Four small supports hold a level electronics plate inside a robot's welded 5052 tub, so 800 are needed a year. Each stands out from an upright 4 mm wall and gives a flat seat to a rubber mount 15 mm in diameter, whose M4 stud, 6 mm long, points down with its axis 11 mm from the wall's inner face. Plate and units weigh 1.8 kg together. Their centre of mass lies 17 mm to one side and 16 mm to the rear of the middle of the four mounts, which stand 300 x 80 mm apart, so a 5 g transport shock puts up to 33 N on one support; the inside stays dry.

The load is tiny: 33 N at 11 mm from the wall gives 3 MPa in a section of 20 x 6 mm. The thread decides the thickness. A 6 mm plate takes the whole 6 mm stud, with no nut to hold underneath.

I laser-cut it from the wall's own alloy, so that it can simply be welded on, and tap the hole M4 right through. It is 20 mm wide and ends 8 mm beyond the thread, so the 15 mm mount rests fully on metal. The two free corners are rounded by 4 mm. A folded bracket would add a bend and gain nothing.

The model, in OpenSCAD:

```openscad
// Plate lug. The origin is where the thread's axis meets the top face; the wall's inner face lies at x = 11.
// BODY_X and MOUNT_X count from the middle of the tub.

$fn = 96;

BODY_X = 165;
WALL = 4;
FLOOR = 6;
MOUNT_X = 150;

reach = BODY_X - WALL - MOUNT_X;
back = 8;
width = 20;
corner_r = 4;
thread_d = 4;
eps = 0.01;

module outline() {
    hull() {
        translate([0, -width / 2])
            square([reach, width]);
        for (side = [-1, 1])
            translate([corner_r - back, side * (width / 2 - corner_r)])
                circle(r = corner_r);
    }
}

// Holes that go in along -z from the top face.
module bore(d, deep) {
    translate([0, 0, -deep - eps])
        cylinder(d = d, h = deep + 2 * eps);
}

difference() {
    translate([0, 0, -FLOOR])
        linear_extrude(height = FLOOR)
            outline();
    bore(thread_d, FLOOR);
}
```
